A butter churn's conical wooden tub is closed by thirteen upright wall segments, and eleven of them are this part: 11,000 a year. Each fills 28.75° of the ring, between neighbours whose side faces lie in planes through the tub's axis. From the foot, three 19 mm steel hoops bear on the outside at heights 53, 228 and 305 mm, at radii 95.4, 80.1 and 73.3 mm, each pulling about 1 kN. The floor's rim enters the inside at height 25 mm: two 20° bevels meeting in a 2 mm nose at radius 88.8 mm. A lid rests on the top end at 322 mm; its plug of radius 57 mm, and a plunger disc of radius 55 mm, must pass inside. The wall holds cream, is soaked and scalded, and must seal without glue.

Sealing without glue means that the hoops must press every joint shut, so both side faces are cut to point at the tub's axis and meet their neighbours over the whole thickness. The back follows the hoops' cone, 100 mm in radius at the foot and leaning in 5°, so that the hoops bear all along it.

The stave is straight spruce with the grain lengthwise. It needs no steaming: it is sawn, then routed in two set-ups. Its width falls from 50 mm at the foot to 36 mm at the top.

The wall is 12 mm thick. Three hoops at 1 kN press the joint with 3,000 / (12 × 322) = 0.8 MPa on average, which spruce bears across the grain. The groove for the floor has the rim's own section, is 3 mm deep and leaves 9 mm. At the mouth the inner radius is 59.8 mm, 2.8 mm clear of the lid's plug and 4.8 mm clear of the disc.

The model, in CadQuery:

```python
"""Stave. A slice of the wall: both joint faces point at the tub's axis."""

from math import atan, cos, degrees, radians, sin, tan
import cadquery as cq

FOOT_R = 100
HEIGHT = 322
TAPER = 5  # degrees a side
SLOPE = tan(radians(TAPER))
WALL = 12
STAVES = 12  # beside the handle stave
HANDLE_SPAN = 15  # degrees of the ring that the handle stave takes
STAVE_SPAN = (360 - HANDLE_SPAN) / STAVES
BOTTOM_T = 14  # quarter-sawn, so that it swells least
CROZE_Z = 25
CROZE_DEPTH = 3
NOSE_R = 2
RIM_BEVEL = 20  # degrees on each face
BOTTOM_R = FOOT_R - SLOPE * CROZE_Z - WALL + CROZE_DEPTH
FLOOR_Z = CROZE_Z + BOTTOM_T / 2


def tub_r(z):
    return FOOT_R - SLOPE * z


def stave_seat(span):
    """Where a stave stands on the tub's +x side. Its two outer edges lie in its own YZ plane."""
    chord = cos(radians(span / 2))
    return cq.Location((FOOT_R * chord, 0, 0), (0, 1, 0), -degrees(atan(SLOPE * chord)))


def bottom_section():
    """Half the bottom, at its height in the tub: two bevels meet in a round nose."""
    bevel = radians(RIM_BEVEL)
    tip = BOTTOM_R - NOSE_R + NOSE_R / sin(bevel)
    heel = tip - BOTTOM_T / 2 / tan(bevel)
    low = FLOOR_Z - BOTTOM_T
    nose_x = BOTTOM_R - NOSE_R + NOSE_R * sin(bevel)
    nose_z = NOSE_R * cos(bevel)
    return (
        cq.Workplane("XZ")
        .moveTo(0, low)
        .lineTo(heel, low)
        .lineTo(nose_x, CROZE_Z - nose_z)
        .threePointArc((BOTTOM_R, CROZE_Z), (nose_x, CROZE_Z + nose_z))
        .lineTo(heel, FLOOR_Z)
        .lineTo(0, FLOOR_Z)
        .close()
    )


span = STAVE_SPAN

# croze, with its seam on the far side of the tub
croze = (
    bottom_section()
    .revolve(360, (0, 0, 0), (0, 1, 0))
    .rotate((0, 0, 0), (0, 0, 1), 180)
)

stave = (
    cq.Workplane("XZ")
    .polyline([(FOOT_R - WALL, 0), (FOOT_R, 0), (tub_r(HEIGHT), HEIGHT), (tub_r(HEIGHT) - WALL, HEIGHT)])
    .close()
    .revolve(span, (0, 0, 0), (0, 1, 0))
    .rotate((0, 0, 0), (0, 0, 1), -span / 2)
    .cut(croze)
)

result = cq.Workplane(obj=stave.solids().val().moved(stave_seat(span).inverse))
```
